- Plugs the rear end of a 40 mm air cylinder, at 1.0 MPa and 1.5 MPa proof.
- Datum: the body's rear face, looking in. The hole is 42 mm to 7 mm deep, then 41 mm to 14 mm deep, with a 30 degree lead-in between.
- A DIN 472-42 retaining ring holds the part from behind; its bearing face is 5.7 mm deep.
- Sealing is by an O-ring, 38 x 1.5 mm.
- A 3 mm air drilling opens into the 41 mm bore, centred about 13 mm deep, and must stay open.
- The returning piston lands on the inner face through a soft ring, 36 mm outside and 23 mm inside, with 1,056 N.
- It must go in by hand. 3,000 a year.

Thickness follows from what must fit on the edge: a 1.1 mm rim for the ring, a 0.9 mm cone, 0.6 mm of land, a 2.1 mm gasket groove and 1 mm of land, 5.7 mm in all. The inner face then lies 11.4 mm deep and leaves the air drilling open.

At proof pressure a disc held at its edge sees 1.24 x 1.5 x (20.5/5.7)² = 24 MPa, low for 6061-T6. It is turned from bar, with inner face, rim and groove in one chucking, and then anodised.

The rim is 41.9 mm and the body 40.9 mm, each 0.1 mm under its bore, so it slides in by hand. The cone between them meets the bore's lead-in and leaves only about 0.1 mm of end play against the ring.

The groove leaves 1.15 mm for the cord, a 23% squeeze. The inner face is plain, because the soft ring needs only a flat to land on.

The model, in build123d:

```python
"""Head cover. The retaining ring bears on z = 0, 5.7 mm inside the body's rear face; +z points into the body."""

from math import radians, tan
from build123d import *

EDGE = 0.3
LEAD_ANGLE = 30
RING_BORE = 42
SEAT_D = 41
GASKET_DEPTH = 1.15
GASKET_W = 2.1
COVER_T = 5.7
COVER_PLAY = 0.1
COVER_RIM = 1.1
COVER_GROOVE = 2.6
RIM_D, COVER_D = RING_BORE - COVER_PLAY, SEAT_D - COVER_PLAY
LEAD = tan(radians(LEAD_ANGLE))
COVER_CONE = COVER_RIM + (RIM_D - COVER_D) / 2 / LEAD
UP = (Align.CENTER, Align.CENTER, Align.MIN)


def rims(piece, d, *heights):
    """The round edges of diameter d at these heights on a turned piece."""
    return [e for e in piece.edges().filter_by(GeomType.CIRCLE)
            if abs(2 * e.radius - d) < 1e-3 and any(abs(e.arc_center.Z - z) < 1e-3 for z in heights)]


def plain_ring(outer, inner, length):
    with BuildPart() as ring:
        Cylinder(outer / 2, length, align=UP)
        Hole(inner / 2)
    return ring.part


thickness = COVER_T

groove = plain_ring(SEAT_D, SEAT_D - 2 * GASKET_DEPTH, GASKET_W)
with BuildPart() as disc:
    with BuildSketch(Plane.XZ):
        Polygon((0, 0), (RIM_D / 2, 0), (RIM_D / 2, COVER_RIM), (COVER_D / 2, COVER_CONE),
                (COVER_D / 2, thickness), (0, thickness), align=None)
    revolve()
    chamfer(rims(disc, RIM_D, 0) + rims(disc, COVER_D, thickness), EDGE)
    with Locations((0, 0, COVER_GROOVE)):
        add(groove, mode=Mode.SUBTRACT)

result = disc.part
```
